An omni wheel carries two rows of free rollers on a central carrier. This part closes one row, and the same part turned over closes the other. Datum: the wheel's axis and the plane of the row's pins, z outward.

- Ten pins, 1.5 × 13 mm, lie tangentially at radius 23.5, 36° apart. Half of each is sunk in the carrier's rim, which is flat at z = 0 from radius 17 to 27. The other row's pins lie at z = −10, turned by 18° from these.
- The rollers are barrels 9 mm across and 10 mm long, on cores 10.2 mm long.
- Inside radius 17 the carrier is recessed to a web between z = −4.2 and −5.8. The web has 4.8 mm holes at radius 11, at 21, 81, 131, 211, 261 and 321° from a pin.
- The hub, radius 3.6, passes through.
- Three 2.2 × 6.5 mm thread-forming screws join both flanges.
- Room outward ends at z = 5. The tread's radius is 28.
- 120,000 a year.

One shape has to serve both sides, so each flange carries both halves of the joint: three bosses for screw heads and three for threads. Turned over, one kind meets the other. Only three of the six places in a wheel get a screw.

The thread bosses, 4.6 mm across, reach through the web's holes and key the flange. Their uneven spacing lets it enter one way only. A spigot of radius 16.9 enters the recess by 1 mm and centres it.

It is moulded in PA6, which stands thread-forming screws and knocks. Half grooves for the pins lie in the face at z = 0, with funnel mouths that draw the pin ends in. Each roller pocket leaves 0.2 mm at either end of the core. Everything on that side opens toward the core of the mould, so no slide is needed.

The plate is 1.6 mm thick and the whole rim 3.6 mm. The outer corner is rounded by 3 mm, and the rim stays 0.9 mm inside the tread.

CAD program (CadQuery, mm):

```python
"""Wheel flange. z = 0 is the pins' plane. Three bosses take screw heads, three take the threads of the opposite flange's screws."""

import math
import cadquery as cq

FINE_DRAFT = 0.6  # ribs, bosses and bores
PLAY = 0.2  # between moulded pieces
BOSS_D, PILOT, SCREW_HOLE, COUNTERBORE = 4.6, 1.8, 2.4, 4.6  # for ST2.2 screws
WHEEL_D = 56
ROLLERS, ROW = 10, 5
ROLLER_D, ROLLER_L, ROLLER_EDGE, ROLLER_GAP = 9, 10, 0.6, 0.3
PIN_D = 1.5
PIN_L = 13
PIN_LEAD_IN = 0.4
CARRIER_R, CARRIER_RECESS_R, WEB = 27.2, 17, 1.6
FLANGE_H, FLANGE_EDGE = 3.6, 3
WHEEL_SCREW_R, WHEEL_SCREW_ANGLES = 11, (21, 131, 261)  # unevenly spaced, so that a flange enters the carrier one way only
HUB_D = 7
ROLLER_PITCH = 360 / ROLLERS
ROLLER_R = (WHEEL_D - ROLLER_D) / 2
WHEEL_THREAD_ANGLES = [-angle - ROLLER_PITCH / 2 for angle in WHEEL_SCREW_ANGLES]


def lean(height, angle=FINE_DRAFT):
    return abs(height) * math.tan(math.radians(angle))


def polar(radius, angle):
    return radius * math.cos(math.radians(angle)), radius * math.sin(math.radians(angle))


def post(d, root, tip):
    """A round boss or cored hole between two heights, d across at its tip and wider by the draft at its root."""
    return cq.Solid.makeCone(
        d / 2 + lean(tip - root), d / 2, abs(tip - root), cq.Vector(0, 0, root), cq.Vector(0, 0, tip - root)
    )


def lead_in(d, z, way, size=0.3):
    """A chamfer at the mouth of a hole that opens up (1) or down (-1) at z."""
    return cq.Solid.makeCone(d / 2 + size, d / 2 - size, 2 * size, cq.Vector(0, 0, z), cq.Vector(0, 0, -way))


def barrel(gap=0.0):
    """A roller's body about z, a gap larger all round: its outline is an arc of the wheel's rim."""
    half, rim = ROLLER_L / 2 + gap, WHEEL_D / 2 + gap
    end = math.sqrt(rim**2 - half**2) - ROLLER_R
    outline = (
        cq.Workplane()
        .moveTo(0, -half)
        .lineTo(end, -half)
        .threePointArc((rim - ROLLER_R, 0), (end, half))
        .lineTo(0, half)
        .close()
        .val()
    )
    profile = cq.Sketch().face(outline).vertices(">X").fillet(ROLLER_EDGE)
    return cq.Workplane("XZ").placeSketch(profile).revolve(360, (0, 0, 0), (0, 1, 0))


def roller_pocket():
    """The room of one roller and its pin; its ends lean away from the pin's plane."""
    half = ROLLER_L / 2 + ROLLER_GAP
    ends = (
        cq.Workplane("YZ")
        .polyline([(0, half), (6, half - 0.08), (6, 0.08 - half), (0, -half), (-6, 0.08 - half), (-6, half - 0.08)])
        .close()
        .extrude(6, both=True)
    )
    pin = cq.Workplane().circle(PIN_D / 2 + 0.02).extrude((PIN_L + PLAY) / 2, both=True)
    # the groove's mouth is a funnel for the pin's ends
    funnel = (
        cq.Workplane("XZ")
        .rect(PIN_D - 0.3 + 2 * PIN_LEAD_IN, PIN_L + 0.1 + 2 * PIN_LEAD_IN)
        .extrude(PIN_LEAD_IN, both=True, taper=45)
    )
    return (
        barrel(ROLLER_GAP + 0.05)
        .rotate((0, 0, 0), (0, 0, 1), 180)
        .intersect(ends)
        .union(pin)
        .union(funnel)
    )


plate, pilot_r, web = FLANGE_H - WEB, CARRIER_RECESS_R - 0.1, WEB / 2 - ROW

spigot = [(pilot_r - 1.3, plate), (pilot_r - 1.2, -1), (pilot_r - 0.3, -1), (pilot_r, -0.7), (pilot_r, 0)]
profile = (
    cq.Sketch()
    .polygon([
        (HUB_D / 2 + PLAY, plate),
        *spigot,
        (CARRIER_R - 0.1, 0),
        (CARRIER_R - 0.2, FLANGE_H),
        (HUB_D / 2 + PLAY, FLANGE_H),
        (HUB_D / 2 + PLAY, plate),
    ])
    .vertices(cq.selectors.NearestToPointSelector((pilot_r - 1.3, plate, 0)))
    .fillet(0.5)
    .reset()
    .vertices(cq.selectors.NearestToPointSelector((CARRIER_R - 0.2, FLANGE_H, 0)))
    .fillet(FLANGE_EDGE)
    .reset()
)
flange = cq.Workplane("XZ").placeSketch(profile).revolve(360, (0, 0, 0), (0, 1, 0))

pocket = roller_pocket().rotate((0, 0, 0), (1, 0, 0), 90).val()
flange = flange.cut(
    cq.Workplane().polarArray(ROLLER_R, 0, 360, ROLLERS).eachpoint(lambda loc: pocket.moved(loc))
)

# screw heads
screws = [polar(WHEEL_SCREW_R, angle) for angle in WHEEL_SCREW_ANGLES]
head_boss = post(COUNTERBORE + 2.4, plate, web)
counterbore = post(COUNTERBORE, FLANGE_H, web + WEB)
flange = (
    flange
    .union(cq.Workplane().pushPoints(screws).eachpoint(lambda loc: head_boss.moved(loc)))
    .cut(cq.Workplane().pushPoints(screws).eachpoint(lambda loc: counterbore.moved(loc)))
    .cut(cq.Workplane(origin=(0, 0, web)).pushPoints(screws).circle(SCREW_HOLE / 2).extrude(FLANGE_H - web))
)

# screw threads
threads = [polar(WHEEL_SCREW_R, angle) for angle in WHEEL_THREAD_ANGLES]
mouth = web - WEB
thread_boss = post(BOSS_D, plate, mouth)
pilot = post(PILOT - 2 * lean(plate - mouth), mouth, plate)
chamfer = lead_in(PILOT, mouth, -1)
flange = (
    flange
    .union(cq.Workplane().pushPoints(threads).eachpoint(lambda loc: thread_boss.moved(loc)))
    .cut(cq.Workplane().pushPoints(threads).eachpoint(lambda loc: pilot.moved(loc)))
    .cut(cq.Workplane().pushPoints(threads).eachpoint(lambda loc: chamfer.moved(loc)))
)

result = flange
```
